This part shuts the gearbox that drives a robot vacuum's roller and supports the free ends of two gear pins. Datum: the motor's axis and the plane of the tub's rim. The rim's outline is a taut line round a radius of 13.2 at the motor and 16.2 at the output, 51.2 away along x. Screw bosses for 2.2 mm screws stand at (8, 15), (8, -15) and (42, -17).

The pins are 2 mm thick, at x = 13.68 and 33.6, and end 1.5 above the rim. Their gears end 2.5 and 0.5 below it and must not wander along the pins by more than 0.3. The motor's 2.3 mm shaft stands 0.5 above the rim. A jam loads a pin with up to 14 N. Hair and fine dust must stay out. Yearly need: 100,000.

I make it a 2.5 mm plate of ABS, injection moulded with a flat outer face. It follows the tub's outline 0.2 inside the edge, with a round ear and a 2.5 mm hole at each of the three screws.

Two 5.2 mm bosses on the inside do the real work. The one at 13.68 reaches 2.35 below the rim and the one at 33.6 only 0.35, so 0.15 stays free between each gear and its boss. Their blind holes are 2.52 wide at the mouth and 2.12 behind a lead-in of 0.2, taper slightly with draft and end 0.15 beyond the pins. That shuts the pins in without clips and leaves 0.85 of wall outside, so no dust gets through there. Held at both ends, a pin hardly tilts under the 14 N of a jam.

The motor's shaft would touch a flat plate, so a pocket 4 across and 1.2 deep clears its tip by 0.7.

The rim is sealed as well. Plate and tub meet flat on flat, and from the screw at (8, 15) round the output to the one at (42, -17) about 100 mm of the joint has no screw. A moulded plate can bow there by a tenth or two, which would let fine dust in. The tub's rim therefore gets a 0.5 mm bead of solvent-free MS polymer sealant all round, inside the screws, before the cover goes on. The screws are driven home while it is wet, so that the plate still seats on the rim and the gears gain no play. Silicone won't do here: the motor has brushes, and the vapour of curing silicone fouls them and the commutator.

The model, in build123d:

```python
"""Roller cover. Here z = 0 is the inner face of the tub's floor; the tub's rim, from which the brief measures, lies at z = 9.5."""

import math
from build123d import *

DRAFT = 0.6
LEAN = math.tan(math.radians(DRAFT))
THIN = 2
SMALL_CLEAR = 2.5
SMALL_BOSS = 5.2
PINION, WHEEL_GEAR, IDLER = (0.6, 12, 0.3), (0.6, 34, -0.3), (0.6, 33, 0)  # module, teeth, shift
LAST_PINION = (0.8, 12, 0.3)
OUTPUT_GEAR = (0.8, 32, -0.3)
FACE = 3
LAST_FACE = 5
GEAR_GAP = 0.5
STAGE = FACE + GEAR_GAP
PIN_D, PIN_L, PIN_SUNK = 2, 12, 1.5
CASE_MOTOR_R, COVER_T = 13.2, 2.5


def gear_train(meshes, levels, ears):
    """A straight train from the motor at x = 0: where its shafts stand, how high its gears lie, and its case."""
    shafts = [0]
    for (module, teeth, shift), (_, mate, mate_shift) in meshes:
        shafts.append(round(shafts[-1] + module * ((teeth + mate) / 2 + shift + mate_shift), 2))
    module, teeth, shift = meshes[-1][1]
    end_r = round(module * (teeth / 2 + 1 + shift) + 0.8 + THIN, 1)
    heights = [GEAR_GAP + STAGE * level for level in levels]
    return dict(meshes=meshes, shafts=shafts, heights=heights, depth=heights[-1] + LAST_FACE + GEAR_GAP, end_r=end_r,
                ears=[(x, side * round(CASE_MOTOR_R + (end_r - CASE_MOTOR_R) * x / shafts[-1] + 1.3, 1)) for x, side in ears])


ROLLER_TRAIN = gear_train([(PINION, IDLER), (IDLER, WHEEL_GEAR), (LAST_PINION, OUTPUT_GEAR)], (0, 0, 1), [(8, 1), (8, -1), (42, -1)])  # 7.6 to 1


def disc(d, *centres):
    with BuildSketch() as sketch:
        with Locations(*centres or [(0, 0)]):
            Circle(d / 2)
    return sketch.sketch


def outline(points, r=0):
    """A polygon with corners of radius r; a point's third number rounds that corner alone."""
    turn = sum(a[0] * b[1] - a[1] * b[0] for a, b in zip(points, points[1:] + points[:1]))
    with BuildSketch() as sketch:
        Polygon(*[point[:2] for point in (points if turn > 0 else points[::-1])], align=None)
        if r:
            fillet(sketch.vertices(), r)
        for x, y, radius in (point for point in points if len(point) == 3):
            fillet(sketch.vertices().sort_by_distance((x, y, 0))[0], radius)
    return sketch.sketch


def hull(*circles):
    """The taut outline round circles (x, y, r), given anticlockwise."""
    def on(circle, angle):
        return circle[0] + circle[2] * math.cos(angle), circle[1] + circle[2] * math.sin(angle)
    pairs = list(zip(circles, circles[1:] + circles[:1]))
    leaves = [math.atan2(b[1] - a[1], b[0] - a[0]) - math.acos((a[2] - b[2]) / math.dist(a[:2], b[:2])) for a, b in pairs]
    with BuildSketch() as sketch:
        with BuildLine():
            for k, (a, b) in enumerate(pairs):
                sweep = (leaves[k] - leaves[k - 1]) % math.tau
                ThreePointArc(on(a, leaves[k - 1]), on(a, leaves[k - 1] + sweep / 2), on(a, leaves[k]))
                Line(on(a, leaves[k]), on(b, leaves[k]))
        make_face()
    return sketch.sketch


def prism(sketch, start, end, draft=DRAFT, along="z"):
    """The sketch extruded from start to end, narrowing by the draft. It is drawn in (x, y), (y, z) or (x, z)."""
    plane, sign = {"z": (Plane.XY, 1), "x": (Plane.YZ, 1), "y": (Plane.XZ, -1)}[along]
    solid = extrude(sketch, abs(end - start), taper=draft, mode=Mode.PRIVATE)
    if (end - start) * sign < 0:
        solid = solid.mirror(Plane.XY)
    return solid.moved(plane.location * Pos(0, 0, start * sign))


def pad(*args, **words):
    add(prism(*args, **words))


def pocket(*args, **words):
    add(prism(*args, **words), mode=Mode.SUBTRACT)


def turned(profile, at=(0, 0)):
    """A profile of (r, z) points revolved about an upright axis. Its seam lies at the rear."""
    return revolve(Plane.YZ * outline(profile), Axis.Z, mode=Mode.PRIVATE).moved(Pos(*at))


def bore(d, centres, mouth, end, along="z", lead=0.35, lean=0):
    """Holes with a lead-in at the mouth; a seat that grips is straight."""
    way = math.copysign(1, end - mouth)
    sign = -1 if along == "y" else 1
    tool = turned([(0, sign * mouth), (d / 2 + lead, sign * mouth), (d / 2, sign * (mouth + way * lead)), (d / 2 - lean * abs(end - mouth), sign * end), (0, sign * end)])
    plane = {"z": Plane.XY, "x": Plane.YZ, "y": Plane.XZ}[along]
    add([tool.moved(plane.location * Pos(*centre)) for centre in centres], mode=Mode.SUBTRACT)


def case_plan(train, inset=0):
    return hull((0, 0, CASE_MOTOR_R - inset), (train["shafts"][-1], 0, train["end_r"] - inset))


def gear_cover(train):
    """The lid of a gearbox, in the frame of its tub; its bosses shut the pins in and keep the gears at their level."""
    depth = train["depth"]
    pad(case_plan(train, 0.2) + disc(SMALL_BOSS, *train["ears"]), depth, depth + COVER_T, 0)
    pocket(disc(SMALL_CLEAR, *train["ears"]), depth, depth + COVER_T, 0)
    for x, z in zip(train["shafts"][1:-1], train["heights"]):
        top, pin_end = z + STAGE + (LAST_FACE if x == train["shafts"][-2] else FACE) + 0.15, z - PIN_SUNK + PIN_L + 0.15
        pad(disc(SMALL_BOSS, (x, 0)), depth, top)
        bore(PIN_D + 0.12, [(x, 0)], top, pin_end, lead=0.2, lean=LEAN)
        if pin_end + THIN < depth:  # a long boss is cored from outside
            pocket(disc(2.4, (x, 0)), depth + COVER_T, pin_end + THIN)


with BuildPart() as cover:
    gear_cover(ROLLER_TRAIN)  # laid on a bead of MS polymer sealant, which keeps dust out at the rim
    pocket(disc(4), ROLLER_TRAIN["depth"], ROLLER_TRAIN["depth"] + 1.2, 0)  # clears the motor's shaft

result = cover.part
```
